Design the spring that takes the slack out of a dial indicator's cam. It must always push the pointer's shaft clockwise, seen from the dial, with 0.010 to 0.035 N mm. The shaft turns 468° clockwise over the stroke, unwinding it.

Datum: the shaft's axis and the top of a shoulder on the shaft's collet. Above the shoulder the collet is 2 mm across, with a radial slit 0.4 mm wide from its rim to the 0.71 mm shaft; the shoulder itself is 2.5 mm. The outer anchor is a brass stud covering 6 to 10 mm from the axis, with a radial slit 0.4 mm wide and 0.8 mm deep, its floor level with the shoulder. A fixed plate lies 1.2 mm below the shoulder and the dial 1.2 mm above. The fitter can wind in any preload, and then sets the spring's inner end in the collet's slit with a drop of shellac. Magnetic stands are common in these shops. 4,000 a year.

A torque that changes little over 468° needs a long, soft spiral with a large preload. I choose phosphor bronze strip, 0.05 by 0.5 mm: it is not magnetic and solders to the stud. It is coiled flat and heat-set.

About 12 turns at 0.35 mm pitch give 245 mm of strip. Its stiffness E·I is 110,000 × 0.5 × 0.05³ / 12 = 0.573 N mm². With 270° left at the end of the stroke and 738° at rest, the torque is 0.573 × 4.71 / 245 = 0.011 N mm and 0.573 × 12.9 / 245 = 0.030 N mm. The bending stress at rest is about 144 MPa.

The outer turn ends at 5.25 mm, 0.75 mm short of the stud. From there the strip bends outward into a 4 mm tab for the slit. The first turn lies round the collet, and its end turns inward at 0.15 mm radius into a 0.4 mm leg that hooks into the collet's slit. The leg ends 0.46 mm from the axis, about 0.1 mm clear of the shaft. The hook takes the pull while the spring is wound, but the strip is loose in the slit and could lift out of its open top, so the shellac must set before the indicator is used.

The model, in CadQuery:

```python
"""Hairspring. A hook for the collet's split, a half turn on its rim, half turns clockwise outward, and a tab for the stud. It drives the pointer clockwise."""

from math import asin, cos, degrees, radians, sin, tan
import cadquery as cq

COLLET_D = 2
HAIR_T, HAIR_W, HAIR_PITCH, HAIR_HALF_TURNS, HAIR_BEND, HAIR_TAB = 0.05, 0.5, 0.35, 24, 0.3, 4
HAIR_RADII = [(COLLET_D + HAIR_T + n * HAIR_PITCH) / 2 for n in range(HAIR_HALF_TURNS + 1)]
HOOK_R, HOOK_L = 0.15, 0.4  # the hairspring's inner end, on the middle line of the collet's split
HOOK_SET = degrees(asin(HOOK_R / (HAIR_RADII[0] - HOOK_R)))  # from that line to where the hook meets the collet's rim
HOOK_X = HOOK_L - HOOK_R / tan(radians(HOOK_SET))
HAIR_BENDS = [(HOOK_R, 90 + HOOK_SET), (HAIR_RADII[0], 180 - HOOK_SET), *[(r, 180) for r in HAIR_RADII[1:]]]

# The middle line's arcs: start, then the middle and end of each, with the heading there
x, y, heading = HOOK_X - HOOK_L, 0, 180
stations = [(x, y, heading)]
for r, angle in [*[(r, -angle) for r, angle in HAIR_BENDS], (HAIR_BEND, 90)]:
    for _ in range(2):
        chord = 2 * r * sin(radians(abs(angle) / 4))
        x += chord * cos(radians(heading + angle / 4))
        y += chord * sin(radians(heading + angle / 4))
        heading += angle / 2
        stations.append((x, y, heading))


def side(offset):
    """The stations moved to the left of the middle line."""
    return [(px - offset * sin(radians(h)), py + offset * cos(radians(h))) for px, py, h in stations]


left = side(HAIR_T / 2)
right = side(-HAIR_T / 2)[::-1]

# Out along one side, around the tab's end, and back along the other
spring = cq.Workplane("XY").moveTo(HOOK_X, -HAIR_T / 2).lineTo(*left[0])
for middle, end in zip(left[1::2], left[2::2]):
    spring = spring.threePointArc(middle, end)
spring = spring.lineTo(x + HAIR_TAB, y + HAIR_T / 2).lineTo(x + HAIR_TAB, y - HAIR_T / 2).lineTo(*right[0])
for middle, end in zip(right[1::2], right[2::2]):
    spring = spring.threePointArc(middle, end)
spring = spring.lineTo(HOOK_X, HAIR_T / 2).close().extrude(HAIR_W)

result = spring
```
